- Job: one of two equal plates that clamp the eight arms of a camera drone between them, above and below.
- Datum: the hub's vertical axis. The arms are 10 mm square tubes at 45° steps. Their inner ends lie 24 mm out, and each has M3 bolts at 31.8 and 62 mm.
- Load: each rotor lifts with up to 12 N, 450 mm out on four arms and 345 mm on the others.
- Two battery leads, AWG8, pass through 16.4 mm from the axis. Three motor leads an arm rise between the arms, about 70 mm out.
- Leg clamps begin 92 mm out on four of the arms.
- The inner bolts also carry the circuit boards, on a 45 mm square at the four short arms, and the dome's posts at the long ones. The dome's rim has the plate's outline, with corners of 12 mm radius.
- From the short arms' outer bolts hang the 720 g battery and the mount with its 690 g camera.
- Dry outdoor use, with hard landings.
- 800 a year.

The plate has to hold eight arms straight and still let the wiring through. Full thrust on a long arm loads its inner bolt with about 12 × 388/30.2 = 154 N, so what counts is stiff material along each arm.

I rout it from 2 mm phenolic laminate, which doesn't conduct near the power wiring and needs no tooling. The outline is an octagon, 160 mm across its flats, with the corners on the arms. The rounded corners support each tube to about 86 mm and stop short of the leg clamps.

A spoke 14 mm wide lies along every arm, 2 mm wider than the tube on each side. Between the spokes are two rings of windows. The outer ones, from 59 to 75 mm, let the motor leads rise. The 42 mm centre hole passes the battery leads. Upper and lower plate are the same piece.

The model, in CadQuery:

```python
"""Centre plate."""

import math
import cadquery as cq

M3_CLEAR = 3.2
SHEET = 2
ARMS = 8
STACK_PITCH = 45
BOLT_R = (STACK_PITCH / math.sqrt(2), 62)
HUB_FLAT = 80
HUB_HOLE, HUB_SPOKE = 42, 14
HUB_WINDOWS = ((29, 52), (59, 75))  # from and to, toward a flat
DOME_CORNER = 12

half = math.pi / ARMS
part = (
    cq.Workplane("XY")
    .polygon(ARMS, 2 * HUB_FLAT / math.cos(half))
    .extrude(SHEET)
    .edges("|Z")
    .fillet(DOME_CORNER)
    .faces(">Z")
    .workplane(origin=(0, 0, 0))
    .hole(HUB_HOLE)
)
for near, far in HUB_WINDOWS:
    a, b = (r * math.tan(half) - HUB_SPOKE / 2 / math.cos(half) for r in (near, far))
    window = (
        cq.Workplane("XY")
        .polyline([(near, -a), (far, -b), (far, b), (near, a)])
        .close()
        .extrude(SHEET)
        .edges("|Z")
        .fillet(3)
    )
    for i in range(ARMS):
        angle = math.degrees(half) + i * 360 / ARMS
        part = part.cut(window.rotate((0, 0, 0), (0, 0, 1), angle))
for r in BOLT_R:
    part = (
        part.faces(">Z")
        .workplane(origin=(0, 0, 0))
        .polarArray(r, 0, 360, ARMS)
        .hole(M3_CLEAR)
    )

result = part
```
